The video antenna sits at the tail of a small quadcopter and gets caught on things. We want a holder that gives way and springs back.

It hangs on two vertical posts, 15 mm apart across the craft. From the upper deck's underside down, each post is 5 mm across and knurled for 6 mm, then 4.5 mm across. The deck is fitted afterwards and reaches about 6.7 mm behind the posts, except in a notch on the centre line, about 8 mm wide, that comes forward to the posts. The lower deck is 33 mm below it.

Customers fit either a round antenna head of 14.5 to 15.5 mm with its lead passing forward, or a 1/4-36 SMA bulkhead socket with an 8 mm hexagon, which must not turn when the antenna is screwed on. Aim the antenna up and to the rear. Fitting should need no tools. 3,000 a year.

Soft TPU gives both the spring-back and the grip. Two sleeves with 4.9 mm bores stretch over the 5 mm knurls. A 4.4 mm collar at the foot of each closes on the 4.5 mm part of the post. The deck stops the holder from above.

The cup points 35 degrees upward to the rear, with its mouth behind the deck. Its bore narrows from 15 to 14.4 mm and grips the round heads. Its flat floor has a 6.5 mm hole for the lead or the SMA thread. Behind a 2 mm panel, a pocket 8.1 mm across flats keeps the socket from turning, and an arch between the sleeves lets the socket in.

It is moulded in two halves that part on the plane of symmetry, with two slides along the cup's axis. The sleeve bores lie across the mould's opening, and a drill would not hold their 0.1 mm of stretch in soft TPU. So a third slide, drawn upward, forms them with two stepped pins, 4.9 and 4.4 mm across. The 5 mm lead-in at each foot strips through the soft collar.

CAD program (build123d, mm):

```python
"""Antenna holder: x toward the nose, y to the left, z up.

The origin lies midway between the posts at the holder's foot, 14.4 mm below the upper deck's underside.
REAR_POST is measured from the craft's centre; only its y is used here.
"""

from math import cos, radians, sin
from build123d import *

STANDOFF_D = 5
WAIST_D = 4.5
REAR_POST = (-60.9, 7.5)
HOLDER_H, SLEEVE_D = 14.4, 8
SLEEVE_BORE, SLEEVE_LEAD = STANDOFF_D - 0.1, 0.3  # stretches over the knurl, whose crests stand about 5.2 across
COLLAR_BORE, COLLAR_L = WAIST_D - 0.1, 1.1  # the foot of each sleeve closes on the standoff's waist
RIB_REACH, RIB_W, HOLDER_BLEND = 5.6, 3, 0.7
WEB_BACK, WEB_FRONT, WEB_W, WEB_R = -5.6, -0.6, 15, 1.7
CUP_MOUTH, CUP_RISE = (-17.7, 12.3), 35
CUP_D, CUP_L = 17.4, 7
NECK_X, NECK_Z, NECK_W, NECK_H, NECK_BLEND = -3.8, 7.4, 14, 12.4, 1
CUP_BORE, CUP_GRIP, CUP_DEPTH = 15, 14.4, 6  # the soft bore narrows inward, and grips an antenna head of 14.5 to 15.5
FLOOR_D, FLOOR_AT = 10.5, 9.5  # flat and square to the socket, for its washer and nut
SMA_HOLE, SMA_LIFT = 6.5, 1.2
SMA_PANEL, SMA_HEX, SMA_POCKET = 2, 8.1, 3  # a pocket behind the panel keeps its 8 mm hexagon from turning
ARCH_L, ARCH_DROP, ARCH_DRAFT = 14, 8, 0.5  # the socket comes up to the pocket through an arch between the sleeves


def mirrored(points):
    """Each point, and its twin on the right side."""
    return [(x, side * y) for x, y in points for side in (1, -1)]


def cup_plane(depth=0, lift=0):
    """Square to the cup's axis, so far inside its mouth and so far above the axis; z points inward, y upward."""
    mouth = Plane((CUP_MOUTH[0], 0, CUP_MOUTH[1]), x_dir=(0, 1, 0), z_dir=(cos(radians(CUP_RISE)), 0, -sin(radians(CUP_RISE))))
    return mouth.shift_origin(mouth.origin + mouth.y_dir * lift).offset(depth)


def holder_body():
    """Sleeves, web, neck and cup, before they are hollowed."""
    with BuildPart(mode=Mode.PRIVATE) as body:
        with BuildSketch() as plan:
            with Locations((WEB_BACK, 0)):
                RectangleRounded(WEB_FRONT - WEB_BACK, WEB_W, WEB_R, align=(Align.MIN, Align.CENTER))
            with Locations(mirrored([(0, REAR_POST[1])])):
                Circle(SLEEVE_D / 2)
                Rectangle(RIB_REACH, RIB_W, align=(Align.MIN, Align.CENTER))
            fillet([v for v in plan.vertices() if v.X > WEB_BACK + 1], HOLDER_BLEND)
        extrude(amount=HOLDER_H)
        with BuildSketch(cup_plane()):
            Circle(CUP_D / 2)
        extrude(amount=CUP_L)
        with BuildSketch(cup_plane(CUP_L)):
            Circle(CUP_D / 2)
        with BuildSketch(Plane.YZ.offset(NECK_X)):
            with Locations((0, NECK_Z)):
                Ellipse(NECK_W / 2, NECK_H / 2)
        loft()
        fillet([edge for edge in body.edges(Select.NEW) if edge.center().X > WEB_BACK - 1], NECK_BLEND)
    return body.part


def cup_room():
    """The inside of the cup, with the hole through the socket's panel."""
    with BuildPart(mode=Mode.PRIVATE) as room:
        for plane, d in ((cup_plane(), CUP_BORE), (cup_plane(CUP_DEPTH), CUP_GRIP), (cup_plane(FLOOR_AT, SMA_LIFT), FLOOR_D)):
            with BuildSketch(plane):
                Circle(d / 2)
        loft(ruled=True)
        with BuildSketch(cup_plane(FLOOR_AT, SMA_LIFT)):
            Circle(SMA_HOLE / 2)
        extrude(amount=SMA_PANEL)
    return room.part


def socket_way():
    """The pocket for the socket's hexagon, flats toward the sleeves, and the arch that leads to it."""
    with BuildPart(mode=Mode.PRIVATE) as way:
        with BuildSketch(cup_plane(FLOOR_AT + SMA_PANEL, SMA_LIFT)):
            RegularPolygon(SMA_HEX / 2, 6, major_radius=False, rotation=30)
        extrude(amount=SMA_POCKET)
        with BuildSketch(cup_plane(FLOOR_AT + SMA_PANEL + SMA_POCKET, SMA_LIFT)):
            RegularPolygon(SMA_HEX / 2, 6, major_radius=False, rotation=30)
            Rectangle(SMA_HEX, ARCH_DROP, align=(Align.CENTER, Align.MAX))
        extrude(amount=ARCH_L, taper=-ARCH_DRAFT)
    return way.part


posts = mirrored([(0, REAR_POST[1])])
with BuildPart() as holder:
    add(holder_body())
    add([cup_room(), socket_way()], mode=Mode.SUBTRACT)
    with Locations([Location((x, y, 0), (180, 0, 0)) for x, y in posts]):
        CounterSinkHole(COLLAR_BORE / 2, COLLAR_BORE / 2 + SLEEVE_LEAD, counter_sink_angle=90)
    with Locations([(x, y, HOLDER_H) for x, y in posts]):
        Hole(SLEEVE_BORE / 2, HOLDER_H - COLLAR_L)

result = holder.part
```
